Hand valves on a training glove shut off the air to single fingers. In each, a stem turns by 90° inside a body. This part fills the space between them. The stem's axis is z, and the air passes along y at z = 0.

- Body: a round chamber 7.2 mm across with two flats 6.4 mm apart, facing ±x. It runs from z = -2.3 to 3.7 mm, and its radius grows by 0.01 mm per mm upwards.
- Stem: 5 mm across, with a 1.7 mm cross hole.
- Air ports in the body: 1.7 mm.
- No leak at 110 kPa or at -40 kPa, open or shut.
- The part stays still while the stem turns, and grips it enough to hold any setting, at about 0.025 N m.
- Grease is allowed.
- Yearly need: 100,000.

One silicone sleeve does both jobs, sealing and braking. It is 7.3 mm across with a 4.55 mm bore, so its wall of 1.38 mm is squeezed into a 1.1 mm gap at the ports, by 20%. Two flats, 6.2 mm apart, match the chamber's and keep the sleeve from turning with the stem; there the squeeze is about 15%.

Rubber does not compress, so it needs somewhere to go. The sleeve is only 4.6 mm long in a 6 mm chamber and fills about 97 of 120 mm³. It stands on the chamber's floor, which centres its ports on z = 0. The ports are 2.1 mm, wider than the 1.7 mm airway, so that squeezed rubber does not close it.

The outside has the chamber's draft, which keeps the squeeze even along its height. It is moulded along the ports, round a side core for the bore. The grip of 0.025 N m depends on the grease and is to be tested.

CAD program (CadQuery, mm):

```python
"""Valve seal. A greased sleeve between body and plug. It seals round the ports, and its grip on the stem, about 25 N mm, keeps the valve as it is set."""

import math

import cadquery as cq

CORE_TAPER = 0.01
SEAT_D = 7.2
GLAND_ZS = (-2.3, 3.7)
SEAL_D, SEAL_FLATS, SEAL_BORE, SEAL_L, SEAL_PORT = 7.3, 6.2, 4.55, 4.6, 2.1  # squeezed 20% at the ports and 15% at the flats, it fills 80% of the gland


def flatted(d, flats, height):
    """A drafted round with two flats, on the gland's floor: they keep the seal from turning with the plug."""
    solid = cq.Workplane("XY", origin=(0, 0, GLAND_ZS[0]))
    for z in (0, height):
        r = d / 2 + CORE_TAPER * z
        x = flats / 2 + CORE_TAPER * z
        y = math.sqrt(r**2 - x**2)
        solid = (
            solid.workplane(offset=z)
            .moveTo(x, -y)
            .lineTo(x, y)
            .threePointArc((0, r), (-x, y))
            .lineTo(-x, -y)
            .threePointArc((0, -r), (x, -y))
            .close()
        )
    return solid.loft(ruled=True)


bore = cq.Workplane("XY").circle(SEAL_BORE / 2).extrude(SEAL_L, both=True)
port = cq.Workplane("XZ").circle(SEAL_PORT / 2).extrude(SEAT_D, both=True)
seal = flatted(SEAL_D, SEAL_FLATS, SEAL_L).cut(bore).cut(port)

result = seal
```
